A gimbal motor turns a camera directly, and this shaft links the motor's end cap to the arm or cradle it drives. There are two per aircraft, 20,000 a year.

Positions run from the motor's mounting face; plus is into the motor.

- Bearings, bore 3.175: 0 to 3.6, and 14.4 to 18.
- End cap: reamed seat of 3.15, from 18.5 to 22, where its outer face lies. Nothing may stand out there.
- Driven hub: bore 3.2, from −8 outward. An M3 grub screw acts at −11.
- The camera's side may come as near as −14.8.

Peak torque is 0.05 N m, both ways. The worst load is 171 g, about 50 outside the face, times 9 in a hard landing.

Bending decides the strength here. The landing load is 0.171 x 9 x 9.81 = 15 N, and about 52 from the first bearing it gives 785 N mm. On a diameter of 3.175 that is 250 MPa, which hardened stainless 420 carries with ease. Torque adds only 8 MPa.

One diameter serves the whole length. It runs in the bearings and presses into the end cap's seat with 0.025 of interference, ending flush at 22. The other end stops at −13.6, which leaves 1.2 to the camera.

Torque reverses all the time, so the grub screw needs more than friction. A flat 0.4 deep and 5.2 long is milled at that end, with the screw at its middle. Both ends are chamfered by 0.3. The shaft is turned, milled, hardened and then ground to the bearings' size.

CAD program (CadQuery, mm):

```python
"""Gimbal shaft."""

import cadquery as cq

SHAFT_D = 3.175
END_CAP_TOP = 22
LEAD_IN = 0.3
GIMBAL_SHAFT_Z, SHAFT_FLAT, FLAT_L = (-13.6, END_CAP_TOP), 0.4, 5.2  # the shaft is pressed through its cap onto the anvil, and so ends flush

(z0, z1), r, c = GIMBAL_SHAFT_Z, SHAFT_D / 2, LEAD_IN

shaft = (
    cq.Workplane("XZ")
    .polyline([(0, z0), (r - c, z0), (r, z0 + c), (r, z1 - c), (r - c, z1), (0, z1)])
    .close()
    .revolve(360, (0, 0, 0), (0, 1, 0))
)
flat = cq.Workplane("XY", origin=(0, -SHAFT_D, z0)).box(
    SHAFT_D, SHAFT_D + SHAFT_FLAT - r, FLAT_L, centered=(True, False, False)
)

result = shaft.cut(flat)
```
